Intermediate stage of a robot's telescopic lift; 300 a year.

Datum, lift up: x = 0 is 145 mm from the swing axis, z = 0 the arm's underside.

- Behind: two 12 mm rails, 230 long, undersides at x = 2, y = ±31, from z = 7.
- In front: four 13 mm high guide units meet rails at x = 21, y = ±31; blocks at z = 34.5 and 119.5.
- Pinion, 18.6 mm across, at y = 0, z = 42, reaches x = 17.5. Rack: x = 7 to 19, y = 7 to 17; a rebate keeps it to y = 13.8 from x = 7 to 10.4.
- Travels 109.5 mm down, then lands on a fixed edge at z = 128, x = -22 to -11, and to -1 over the middle 35 mm.
- Rests on a foot with its top at z = 8; two 8 x 5 mm magnets face up at z = 15, x = 12.3, y = -7 and 2.
- Carries a buffer under the fixed plate and one in front, and a stop bracket at y = 45.
- Swings past a belt cover, which lies above z = 150 and reaches 133.5 mm from the swing axis.
- Load: 24 N m tilt.

Rails behind and blocks in front leave 21 - 13 - 2 = 6 mm between their seats. With so little metal there, the piece is milled from 7075 plate, and stays 17.5 mm thick wherever nothing passes.

The rear rails lie in grooves 2 mm deep, against their outer walls. In front, one row of blocks has shoulders and the other follows its rail. A channel with its floor at x = 6 leaves 1 mm behind the rack. The pinion comes through a slot 20.4 mm wide, long enough for the 109.5 mm travel.

The hook's underside is at z = 237.5, which is 128 + 109.5. Its back is hollowed to a 135 mm radius, 1.5 mm clear of the belt cover.

A boss holds two magnets 0.3 mm above those of the foot, so the faces never knock. A heel at the bottom carries the upper buffer, and a ledge in the channel the lower one, with room beside it to bulge. The front is milled first; edge holes follow in a jig.

CAD program (build123d, mm):

```python
"""Middle slider."""

import math
from collections import namedtuple
from build123d import *

PITCH = {2.5: 0.45, 3: 0.5, 4: 0.7, 5: 0.8, 6: 1, 8: 1.25}
CLEARANCE = {2.5: 2.9, 3: 3.4, 4: 4.5, 5: 5.5, 6: 6.6, 8: 9}
SWEEP_R = 135  # the hook's back stays outside this circle, and passes the belt cover's corners
FRONT_X = 123
FRONT_H = 128
RAIL_Y = 31
RAIL_W = 12
RAIL_L = 230
RAIL_PITCH = 40
RAIL_END = 15
BLOCK_W = 27
BLOCK_L = 37.5
BLOCK_HOLES = (20, 15)
GUIDE_H = 13
LIP = 2  # each rail lies this deep against its shoulder
SHOULDER_Y = RAIL_Y - BLOCK_W / 2  # the blocks on the rack's side lie against shoulders; the others find their place on their rail
BLOCK_ROOM = BLOCK_L / 2 + 0.75
SLIDE_Y = 45
BASE_T = 11
MIDDLE_X = FRONT_X + BASE_T + GUIDE_H - LIP
MIDDLE_T, MIDDLE_Z, MIDDLE_BLOCK_Z, MIDDLE_RAIL_Z = 17.5, (2, 252.5), (34.5, 119.5), 7
HOOK, HOOK_Z, HOOK_NOTCH, HOOK_CHAMFER = 18, 237.5, (8, 2.5), 1.5
MIDDLE_TRAVEL = HOOK_Z - FRONT_H  # until the hook lands on the fixed edge
CHANNEL_Y, CHANNEL_FLOOR, BLOCK_FLOOR, GROOVE_FLOOR, SLOT_Y = 17.3, 6, 8, 12, 10.2
GROOVE_Y = (RAIL_Y - RAIL_W / 2 - 1, RAIL_Y + RAIL_W / 2 + 1)
STEP_Y = 14.3
SHOULDER_L = 24
PINION_Z = 42
TEE_STEM = 9
TEE_SCREW_Z = (195.5, 208, 220.5)
FOOT_H = 8
FOOT_Y = -2.5
FOOT_BOSS = (12, 15)
MAGNET, MAGNET_PITCH, MAGNET_GAP, MAGNET_X, MAGNET_BOSS = (8, 5), 9, 0.3, 12.3, (9.4, 9)
HEEL_Y = 12
HEEL_Z = 10
LEDGE_Y, LEDGE_Z, LEDGE_ROOM = -10.5, 64, 26  # a ledge in the channel carries the lower buffer
WAYS = {"+X": (1, 0, 0), "-X": (-1, 0, 0), "+Y": (0, 1, 0), "-Y": (0, -1, 0), "+Z": (0, 0, 1), "-Z": (0, 0, -1)}
PLANES = {"X": Plane.YZ, "Y": Plane.XZ, "Z": Plane.XY}
CUT = Mode.SUBTRACT
Holes = namedtuple("Holes", "kind d depth face places through sink sunk pitch")


def on(face, at):
    """A place whose z points out of a face."""
    return Plane(origin=at, z_dir=WAYS[face]).location


def plane_at(axis, at):
    return PLANES[axis].offset(-at if axis == "Y" else at)


def outline(points, plane=Plane.XY):
    """A sketch through corners (u, v) or (u, v, radius)."""
    with BuildSketch(plane) as sketch:
        Polygon(*[p[:2] for p in points], align=None)
        for u, v, *radius in points:
            if radius and radius[0]:
                fillet(sketch.vertices().sort_by_distance((u, v, 0))[0], radius[0])
    return sketch.sketch


def frame(u0, u1, v0, v1, radius=0):
    return [(u0, v0, radius), (u1, v0, radius), (u1, v1, radius), (u0, v1, radius)]


def prism(points, axis, start, end, mode=Mode.ADD):
    """An outline extruded along an axis; its corners are (y, z), (x, z) or (x, y)."""
    extrude(outline(points, plane_at(axis, start)), amount=end - start, dir=WAYS["+" + axis], mode=mode)


def turned(points, mode=Mode.ADD):
    """A section (r, z) revolved about z."""
    revolve(outline(points, Plane.XZ), Axis.Z, mode=mode)


def block(x0, x1, y0, y1, z0, z1, mode=Mode.ADD):
    with Locations((min(x0, x1), min(y0, y1), min(z0, z1))):
        Box(abs(x1 - x0), abs(y1 - y0), abs(z1 - z0), align=Align.MIN, mode=mode)


def rod(radius, length, face, *places, mode=Mode.ADD):
    """Cylinders that start at the places and run toward a side."""
    with Locations(*[on(face, p) for p in places]):
        Cylinder(radius, length, align=(Align.CENTER, Align.CENTER, Align.MIN), mode=mode)


def tapped(size, depth, face, places, through=False, pitch=None):
    return Holes("tap", size, depth, face, places, through, 0, 0, pitch or PITCH[size])


def drilled(d, depth, face, places, through=True, sink=0, sunk=0):
    return Holes("drill", d, depth, face, places, through, sink, sunk, 0)


def core_d(holes):
    """The drill that goes before a tap or reamer."""
    return {"tap": round(holes.d - holes.pitch + 0.001, 2 if holes.d < 3 else 1), "ream": round(holes.d - (0.2 if holes.d < 13 else 0.5), 1), "drill": holes.d}[holes.kind]


def core_depth(holes):
    return holes.depth + {"tap": 1.5 * holes.pitch, "ream": 0.6, "drill": 0}[holes.kind]


def hole_shape(holes):
    r, core, deep = holes.d / 2, core_d(holes) / 2, core_depth(holes)
    if holes.sink:
        mouth = [(holes.sink / 2, 0), (holes.sink / 2, -holes.sunk), (r, -holes.sunk)]
    else:
        mouth = [(r + 0.3, 0), (r, -0.3)] if holes.kind == "ream" else [(r, 0)]
    if holes.through:
        end = [(0, -holes.depth)]
    else:
        end = [(core, -holes.depth), (core, -deep)] * (holes.kind != "drill") + [(0, -deep - core * math.tan(math.radians(20)))]
    with BuildPart() as hole:
        turned([(0, 0), *mouth, (r, -holes.depth), *end])
    return hole.part


def make_holes(table):
    for holes in table:
        shape = hole_shape(holes)
        with Locations(*[on(holes.face, p) for p in holes.places]):
            add(shape, mode=CUT)


def block_places(heights):
    return [(side * RAIL_Y, z) for side in (-1, 1) for z in heights]


def block_screws(x, heights):
    return [(x, y + u * BLOCK_HOLES[0] / 2, z + v * BLOCK_HOLES[1] / 2) for y, z in block_places(heights) for u in (-1, 1) for v in (-1, 1)]


def rail_screws(x, start):
    return [(x, side * RAIL_Y, start + z) for side in (-1, 1) for z in range(RAIL_END, RAIL_L, RAIL_PITCH)]


def rail_seats(z0, z1):
    """Each rail lies against the outer wall of its groove."""
    for side in (-1, 1):
        prism(frame(side * (RAIL_Y - RAIL_W / 2 - 0.2), side * (RAIL_Y + RAIL_W / 2), z0, z1), "X", 0, LIP, CUT)
        prism(frame(side * (RAIL_Y - RAIL_W / 2 - 3), side * (RAIL_Y + RAIL_W / 2 + 3), z1 - 5.2, z1, 2.5), "X", 0, LIP, CUT)  # frees the corners of the rail's end


BLOCK_GRIP = 4.7
TEE_SCREWS = [(TEE_STEM / 2, SLIDE_Y, z) for z in TEE_SCREW_Z]
MAGNET_Y, MAGNET_Z = [FOOT_Y + side * MAGNET_PITCH / 2 for side in (-1, 1)], FOOT_BOSS[1] + MAGNET_GAP
MIDDLE_MAGNETS = [(MAGNET_X, y, MAGNET_Z) for y in MAGNET_Y]
MIDDLE_HOLES = [
    tapped(3, GROOVE_FLOOR - LIP, "-X", rail_screws(LIP, MIDDLE_RAIL_Z), through=True),
    drilled(CLEARANCE[3], BLOCK_FLOOR, "-X", block_screws(0, MIDDLE_BLOCK_Z), sink=6, sunk=BLOCK_FLOOR - BLOCK_GRIP),
    tapped(3, 6.8, "+Y", TEE_SCREWS),
    drilled(MAGNET[0] + 0.1, MAGNET[1], "-Z", MIDDLE_MAGNETS, through=False),
]
PINION_SLOT = frame(-SLOT_Y, SLOT_Y, PINION_Z - SLOT_Y - 6, PINION_Z + MIDDLE_TRAVEL + SLOT_Y, SLOT_Y - 0.2)  # with room for the upper buffer's stroke
holes = MIDDLE_HOLES

(low, high), ledge = MIDDLE_Z, MIDDLE_BLOCK_Z[0] + BLOCK_ROOM
with BuildPart() as slider:
    prism([(0, low), (MIDDLE_T, low), (MIDDLE_T, high), (HOOK_CHAMFER - HOOK, high), (-HOOK, high - HOOK_CHAMFER), (-HOOK, HOOK_Z), (0, HOOK_Z)], "Y", -SLIDE_Y, SLIDE_Y)
    block(-HOOK_NOTCH[0], 0, -SLIDE_Y, SLIDE_Y, HOOK_Z, HOOK_Z + HOOK_NOTCH[1], CUT)
    rod(SWEEP_R, high, "+Z", (-MIDDLE_X, 0, 0), mode=CUT)
    block(-HOOK, 0, -HEEL_Y, HEEL_Y, low, HEEL_Z)
    rail_seats(low - 5, HOOK_Z - 0.2)
    block(CHANNEL_FLOOR, MIDDLE_T, -CHANNEL_Y, STEP_Y, low, high, CUT)  # way for the rack
    block(BLOCK_FLOOR, MIDDLE_T, STEP_Y, CHANNEL_Y, low, high, CUT)
    prism([(-CHANNEL_Y - 1, ledge - 5), (-CHANNEL_Y, ledge - 5), (-CHANNEL_Y, ledge, 2.5), (LEDGE_Y, ledge), (LEDGE_Y, LEDGE_Z), (-CHANNEL_Y - 1, LEDGE_Z)], "X", CHANNEL_FLOOR, MIDDLE_T)
    prism(frame(-GROOVE_Y[0], 0, LEDGE_Z, LEDGE_Z + LEDGE_ROOM, 2.5), "X", CHANNEL_FLOOR, MIDDLE_T, CUT)  # room for the lower buffer to bulge
    for side in (-1, 1):
        block(GROOVE_FLOOR, MIDDLE_T, side * GROOVE_Y[0], side * GROOVE_Y[1], low, high, CUT)
    for z in MIDDLE_BLOCK_Z:
        block(BLOCK_FLOOR, MIDDLE_T, -SLIDE_Y, SLIDE_Y, z - BLOCK_ROOM, z + BLOCK_ROOM, CUT)
        block(BLOCK_FLOOR, BLOCK_FLOOR + LIP, STEP_Y, SHOULDER_Y, z - SHOULDER_L / 2, z + SHOULDER_L / 2)
    block(CHANNEL_FLOOR, MIDDLE_T, -SLIDE_Y, SLIDE_Y, low, FOOT_H, CUT)
    block(CHANNEL_FLOOR, MIDDLE_T, FOOT_Y - MAGNET_BOSS[0], FOOT_Y + MAGNET_BOSS[0], MAGNET_Z, MAGNET_Z + MAGNET_BOSS[1])
    prism(PINION_SLOT, "X", 0, CHANNEL_FLOOR, CUT)
    make_holes(holes)

result = slider.part
```
